Each handle of a pair of pliers ends in a bare steel tang. It needs a rigid body that fills the hand and carries a soft pad. Datum: pivot axis, mid-thickness of the tang; x along the handle, y outward.
- Tang: 3 mm thick, ending at x = 151.5; between y = 10 and 23 over most of its length. Three 5 mm holes at x = 98, 113 and 128, y = 16.4.
- Keep open: a cable window reaching x = 48.5, and crimping teeth up to x = 66.4 below y = 6.5.
- The second handle mirrors this one across y = 0.
- Pad: 1.7 mm thick, on the outward side from x = 68 to 143. It mustn't peel or creep.
- Hand: 400 N inward, 100 N outward, both at x = 120. It mustn't slide forward.
- Shut tool at most 70 mm wide.
- Two per tool: 200,000 a year.

Polypropylene is moulded straight onto the tang and flows through its three holes, so nothing has to be glued or pushed on. It is cheap, tough and unaffected by damp.

At the hand the section is about 20 × 12.6 mm, with its inner face 6 mm from the centre line, so the shut grips don't touch. Towards the front it swells to a guard, up to 15.4 mm thick, that stops the hand. The guard's front slants back from x = 49.6 to clear window and teeth. It is solid, about 6 mm over the steel, and may sink slightly. The outer side stays within y = 30, so the tool is about 60 mm wide.

The pad's bed is 1.7 mm deep and ends at a step. A raised bar, 26 × 4 mm, on each face keys the pad. So do two 3 mm holes in each face, left by the pins that steady the tang in the mould. From the middle plane the sides have about 3° of draft and the guard's front 1.3° to 2°. The bed's step and the bar are drawn straight; they need 1° before the mould is made.

The part in FreeCAD (millimetres):

```python
"""Grip core."""

import FreeCAD as App
import Part
from FreeCAD import Vector
from math import cos, pi, radians, sin, tan

STRIP = 3.0
GRIND = 0.1  # taken off the joint face
PLATE = STRIP - GRIND
JOGGLES, JOGGLE_LENGTH = (-62.2, 31), 3.2  # they bring nose, crimper and tang into the middle plane
ARM_EDGE = 23
SHUT_Y = 2.4
MOUTH = [(49.6, 32), (49.6, 20.5), (69.4, 4)]  # front faces of a grip
TANG_END, TANG_SCATTER = 151.5, 0.05  # the grip's mould takes a tang that is trimmed this much over size
MOULD_X, TEETH_ROOM = JOGGLES[1] + JOGGLE_LENGTH, 1  # that mould begins behind the joggle and clears the crimper's teeth
CRIMPER_END = 66.4  # alike on both halves, so that the mould shuts off on either
TANG_HOLES, TANG_HOLE_D = [(x, 16.4) for x in (98, 113, 128)], 5  # the grip is moulded through them
TANG = [(49, ARM_EDGE, 0), (TANG_END, 22.5, 1.5), (TANG_END, 10.5, 10), (67, 9.7, 3), (CRIMPER_END, 6.5, 0)]
PUNCHES = [(CRIMPER_END, SHUT_Y, 0.4), (62.3, SHUT_Y, 1.2), (61.9, -2.1, 0.3), (58.8, -2.1, 0.3), (58.4, 2.9, 2), (54.1, 2.9, 2),
           (53.4, -1.8, 0.3), (50.4, -1.8, 0.3), (50, 3.4, 2.2), (45.3, 3.4, 2.2), (44.9, -1.4, 0.3), (42.8, -1.4, 0.3),
           (42.3, 3.6, 3.5), (35.9, 3.7, 0.8), (35.4, 0.9, 0.5)]
NESTS = [(CRIMPER_END, -SHUT_Y, 0.7), (63.2, -SHUT_Y, 1.1), (62.7, 3.8, 0.8), (58.6, 3.8, 1.2), (58, -2.3, 1.6), (54.6, -2.3, 1.6),
         (53.8, 3.2, 0.8), (50.1, 3.2, 1), (49.6, -2.8, 1.6), (46, -2.8, 1.6), (45.3, 2.2, 0.6), (42.4, 2.2, 0.8),
         (41.9, -3, 3), (36.8, -3.1, 0.5), (36.6, 0.9, 0.6)]
NUT_H = 9.7
CREASE = (87, 6, 64, 26.6, 6.3)
COLLAR = [(63, 5, 37, 30, 7.7), (68, 5.4, 43.5, 29.9, 7.7), (72.5, 5.9, 49, 29.7, 7.6), (77, 6, 54, 29.4, 7.4),
          (81, 6, 58, 28.8, 7), (84, 6, 61, 27.8, 6.7), CREASE]
SHAFT = [CREASE, (94, 6, 76, 26.5, 6.3), (102, 6, 89, 26.5, 6.3), (111, 6.1, 103, 26.5, 6.3), (120, 6.2, 116, 26.5, 6.3),
         (128, 6.3, 127, 26.6, 6.3), (135, 6.4, 135, 26.9, 6.3), (140.5, 6.6, 140.5, 27.8, 6.3), (145, 7.4, 145, 28.1, 6.1),
         (148.5, 9.2, 148.5, 28.3, 5.6)]
BUTT = [(151, 11.8, 151, 27.6, 4.9), (152.9, 14.8, 152.9, 26.3, 3.9), (154.1, 17.4, 154.1, 24.7, 2.7), (154.8, 19.6, 154.8, 23, 1.3)]
FULLNESS, DRAFT, MOUTH_ROUND = 2.8, 2, 2
PINS, PIN_D = [(105.5, 15.5), (135.5, 19)], 3  # holes of the pins that steady the tang in the mould; they key the pad
PAD_T = 1.7
PAD = [(63, 28.5), (69.5, 25.7), (74.5, 21.6), (80, 15.7), (85, 13.1), (92, 12.5), (107, 12.4), (122, 12.6), (130, 13.6),
       (136, 16.6), (141, 21), (143.4, 25), (143.4, 30)]
BAR_AT, BAR = (106.3, 20.8), (26, 4)
HEIGHT = PLATE + NUT_H  # more than the grip's half thickness, so that cuts go right through


def outline(corners):
    """A closed wire through corners of x, y and radius."""
    points = [Vector(x, y, 0) for x, y, _ in corners]
    bends = []
    for k, corner in enumerate(points):
        radius = corners[k][2]
        before = (points[k - 1] - corner).normalize()
        after = (points[(k + 1) % len(points)] - corner).normalize()
        half = before.getAngle(after) / 2
        reach = radius / tan(half)
        middle = corner + (before + after).normalize() * (radius / sin(half) - radius)
        bends.append((corner + before * reach, middle, corner + after * reach))
    edges = []
    for k, (start, middle, end) in enumerate(bends):
        edges.append(Part.LineSegment(bends[k - 1][2], start).toShape())
        if corners[k][2]:
            edges.append(Part.Arc(start, middle, end).toShape())
    return Part.Wire(edges)


def prism(wire, height):
    """The room inside a flat wire, up to height on either side of the middle plane."""
    return Part.Face(wire).translated(Vector(0, 0, -height)).extrude(Vector(0, 0, 2 * height))


def pegs(places, diameter, height):
    """Upright cylinders, up to height on either side of the middle plane."""
    return [Part.makeCylinder(diameter / 2, 2 * height, Vector(x, y, -height)) for x, y in places]


def both_halves(upper):
    """An upper half joined to its mirror image."""
    return upper.fuse(upper.mirror(Vector(0, 0, 0), Vector(0, 0, 1))).removeSplitter()


def grip_loft(rows, inset=0.0):
    """The upper half of a grip through the sections, sunk by inset all round."""
    sections = []
    for x0, y0, x1, y1, high in rows:
        middle = Vector(x0 + x1, y0 + y1, 0) * 0.5
        across = Vector(x1 - x0, y1 - y0, 0) * (0.5 - inset / (y1 - y0))
        points = []
        for k in range(13):
            c, s = cos(pi * k / 12), sin(pi * k / 12) if k % 12 else 0
            reach = (abs(c)**FULLNESS + s**FULLNESS)**(-1 / FULLNESS)
            points.append(middle + across * (c * reach * (1 - s * tan(radians(DRAFT)))) + Vector(0, 0, (high - inset) * s * reach))
        crown = Part.BSplineCurve()
        crown.interpolate(Points=points, Parameters=[float(k) for k in range(13)])
        sections.append(Part.Wire([crown.toShape(), Part.LineSegment(points[-1], points[0]).toShape()]))
    return Part.makeLoft(sections, True, False, False, 8)


def mouth_room():
    """All that lies in front of a grip's upper half."""
    (x0, y0), knee, (x1, y1) = MOUTH
    wire = outline([(x0, y0, 0), (*knee, MOUTH_ROUND), (x1, y1, 0), (0, y1, 0), (0, y0, 0)])
    rise = Vector(sin(radians(DRAFT)), 0, cos(radians(DRAFT))) * (2 * HEIGHT)
    return Part.Face(wire.translated(rise * -1)).extrude(rise * 2)


def make_tang():
    """The room that either half takes behind its joggle, at its largest."""
    teeth = min(y for _, y, _ in PUNCHES + NESTS) - TEETH_ROOM
    wire = outline([(MOULD_X, ARM_EDGE, 0), *TANG, (CRIMPER_END, teeth, TEETH_ROOM), (MOULD_X, teeth, 0)])
    face = Part.Face(wire).makeOffset2D(TANG_SCATTER, 2)
    tang = face.translated(Vector(0, 0, -STRIP / 2)).extrude(Vector(0, 0, STRIP))
    return tang.cut(pegs(TANG_HOLES, TANG_HOLE_D - 2 * TANG_SCATTER, STRIP / 2))


def make_bar():
    """The bar that stands in the pad's bed."""
    x, y = BAR_AT
    length, width = BAR
    r = width / 2
    x0, x1 = x - length / 2 + r, x + length / 2 - r
    wire = Part.Wire([
        Part.LineSegment(Vector(x0, y - r, 0), Vector(x1, y - r, 0)).toShape(),
        Part.Arc(Vector(x1, y - r, 0), Vector(x1 + r, y, 0), Vector(x1, y + r, 0)).toShape(),
        Part.LineSegment(Vector(x1, y + r, 0), Vector(x0, y + r, 0)).toShape(),
        Part.Arc(Vector(x0, y + r, 0), Vector(x0 - r, y, 0), Vector(x0, y - r, 0)).toShape(),
    ])
    return prism(wire, HEIGHT)


def make_grip_core():
    tang = make_tang()

    # upper half of the plain grip, its mouth rounded
    collar = grip_loft(COLLAR).cut(mouth_room())
    rim = [e for e in collar.Edges
           if e.CenterOfMass.z > 1 and e.CenterOfMass.x < MOUTH[-1][0] and not isinstance(e.Curve, Part.Line)]
    grip = collar.makeFillet(MOUTH_ROUND, rim).fuse(grip_loft(SHAFT + BUTT))

    # the pad's bed in it
    pins = pegs(PINS, PIN_D, HEIGHT)
    points = [Vector(x, y, 0) for x, y in PAD]
    corner = Vector(PAD[0][0], PAD[-1][1], 0)
    edge = Part.BSplineCurve()
    edge.interpolate(points)
    wire = Part.Wire([
        edge.toShape(),
        Part.LineSegment(points[-1], corner).toShape(),
        Part.LineSegment(corner, points[0]).toShape(),
    ])
    bed = prism(wire, HEIGHT).cut([make_bar(), both_halves(grip_loft(SHAFT, PAD_T))])

    return both_halves(grip).cut([bed, tang, *pins])


result = make_grip_core()
Part.show(result)
```
